Two chains and their sprockets run on the end of a machine, where people walk past. Design the cover.

1. It fits over the edges of a steel plate 256 mm wide, 453 mm high and 10 mm thick. The plate has M5 threads in its two long edges, 170 mm above and below the middle.
2. Moving parts stand out up to 76 mm from the plate's outer face.
3. An emergency stop button for a 22.5 mm hole sits on the cover's front, 174 mm below the plate's middle. It reaches 42 mm inward; nothing else stands there.
4. No finger may get in.
5. It comes off for chain service with a hand tool.
6. Coolant mist is present, and the cover should be seen as a warning.
7. The need is 80 a year.

At 80 a year a folded tray beats any pressed cover. One sheet of 2 mm DC01 is laser-cut as a cross and four sides are bent up, so no weld is needed. It is painted yellow.

The tray is 260 x 458 mm outside and 100 mm deep. When it covers the plate's full 10 mm edge, 88 mm remains inside in front of the plate, 12 mm more than the moving parts need. In height there is 1 mm of play for paint and bends. In width there is none, and the long sides must spring a little.

The sides stop 4.5 mm short of the outer corners so that the bends do not tear. That leaves gaps of about 3.5 mm, too narrow for a finger.

Four 5.5 mm holes, 5 mm from the rim, meet the threads in the middle of the plate's edge.

The part in CadQuery (millimetres):

```python
"""Guard. A tray of one sheet; its face lies on z = 0, its sides stand toward the plate, and y points up from the plate's middle.

GUARD_Z and STOP_Z are the heights of that middle and of the stop button above the floor.
"""

import cadquery as cq

SIDES = (-1, 1)
CLEAR = {3: 3.2, 5: 5.5, 6: 6.6, 8: 9, 10: 11, 12: 13.5}  # clearance holes
GUARD_D = 100
GUARD_W = 260
GUARD_H = 458
GUARD_Z = 774
GUARD_T = 2
GUARD_SCREWS = 340
GUARD_RELIEF = 4.5
DRIVE_PLATE_T = 10
STOP_Z = 600
STOP_HOLE = 22.5


def channel(width, height, t, r, length):
    """Sheet bent to a U: its back lies on z = 0, its legs stand at both ends of y."""
    inside = (
        cq.Workplane("XY", origin=(0, 0, t))
        .box(length, width - 2 * t, height - t, centered=(True, True, False))
        .edges("|X and <Z")
        .fillet(r)
    )
    return (
        cq.Workplane("XY")
        .box(length, width, height, centered=(True, True, False))
        .edges("|X and <Z")
        .fillet(r + t)
        .cut(inside)
    )


stop_hole = (
    cq.Workplane("XY")
    .center(0, STOP_Z - GUARD_Z)
    .circle(STOP_HOLE / 2)
    .extrude(GUARD_T)
)
screw_holes = (
    cq.Workplane("YZ", origin=(0, 0, GUARD_D - DRIVE_PLATE_T / 2))
    .pushPoints([(s * GUARD_SCREWS / 2, 0) for s in SIDES])
    .circle(CLEAR[5] / 2)
    .extrude(GUARD_W / 2, both=True)
)

guard = (
    channel(GUARD_H, GUARD_D, GUARD_T, GUARD_T, GUARD_W - 2 * GUARD_RELIEF)
    .union(
        channel(GUARD_W, GUARD_D, GUARD_T, GUARD_T, GUARD_H - 2 * GUARD_RELIEF)
        .rotate((0, 0, 0), (0, 0, 1), 90)
    )
    .cut(stop_hole)
    .cut(screw_holes)
)

result = guard
```
